- Job: a flat sliding face under the foot of a turning drive. The foot swings a few tenths of a millimetre about a pin, pressed by springs, so that its pinion follows a large gear ring.
- Datum: the ring's axis; x to the right, y to the rear.
- The foot covers x -280 to 240 and y 500 to 880 mm.
- The gearbox, 190 mm across, passes down through at (0, 683.8).
- The 20 mm pivot pin stands at (200, 612), pressed into the turntable below.
- Four M16 screws at x -240 and 200, y 540 and 840. Each clamps a bush with a 24 mm shank and a 17.5 mm bore that stands on this piece, passes through the foot and leaves it 0.2 mm of play in height. The screws are of class 10.9.
- Below lies a resin layer, moulded flat on the turntable.
- Load: up to about 4 kN near an edge. Greased; dust about. 20 a year.

The foot has to slide freely yet must not rock, so flatness matters more than strength. I cut the bed from 12 mm S235 plate, press it flat within 0.5 mm, mill both faces down to 10 mm in all and grind 0.25 mm off each, which leaves 9.5 mm. Rolled 10 mm plate wouldn't clean up: it may be 0.5 mm thin, and bowed as well. Ground faces stay unpainted and are greased; only the edges get paint.

Its outline follows the foot, 520 x 380 mm with 30 mm corners, so the foot is carried over its whole area. A 194 mm opening gives the gearbox 2 mm all round for its swing.

The screw holes are 17.5 mm. The 24 mm bushes therefore stand on the plate and clamp it down without clamping the foot. That holds only if the screws are tightened gently. With its edges broken by 0.5 mm, a bush stands on about 147 mm2; a fully tightened screw pulls about 115 kN and would press 780 MPa on S235, which bears about 490. The bush would sink in and the foot lose its play. I therefore set the screws' torque at 100 N m, and have it written beside them on the assembly drawing: about 40 kN and 270 MPa, still ten times the load. Thread locker keeps them from working loose at so low a pull. The pivot hole is 21 mm: the pin is located by the turntable, and a tight hole here would only fight it.

The part in CadQuery (millimetres):

```python
"""Slew bed."""

import cadquery as cq


def grid(us, vs):
    return [(u, v) for v in vs for u in us]


CLEAR = {3: 3.4, 4: 4.5, 5: 5.5, 6: 6.6, 8: 9, 10: 11, 12: 13.5, 16: 17.5}
SLEW_MODULE = 6
RING_TEETH = 204
SLEW_TEETH = 24
RING_R, MESH_CLOSED = SLEW_MODULE * RING_TEETH / 2, 0.2
SLEW_Y = RING_R + SLEW_MODULE * SLEW_TEETH / 2 - MESH_CLOSED
SLEW_FOOT = (-280, 240, 500, 880)
SLEW_BED_T = 9.5
SLEW_FOOT_HOLES = grid((-240, 200), (540, 840))
SLEW_PIVOT = (200, RING_R)
PIVOT_D = 20
SLEW_GEAR_D = 190


def slew_plan():
    u0, u1, v0, v1 = SLEW_FOOT
    return cq.Workplane("XY").center((u0 + u1) / 2, (v0 + v1) / 2).rect(u1 - u0, v1 - v0)


result = (
    slew_plan()
    .extrude(SLEW_BED_T)
    .edges("|Z")
    .fillet(30)
    .faces(">Z")
    .workplane(origin=(0, 0, 0))
    .pushPoints([(0, SLEW_Y)])
    .hole(SLEW_GEAR_D + 4)
    .pushPoints(SLEW_FOOT_HOLES)
    .hole(CLEAR[16])  # the bushes stand round these: tighten their screws to 100 N m, no more
    .pushPoints([SLEW_PIVOT])
    .hole(PIVOT_D + 1)
)
```
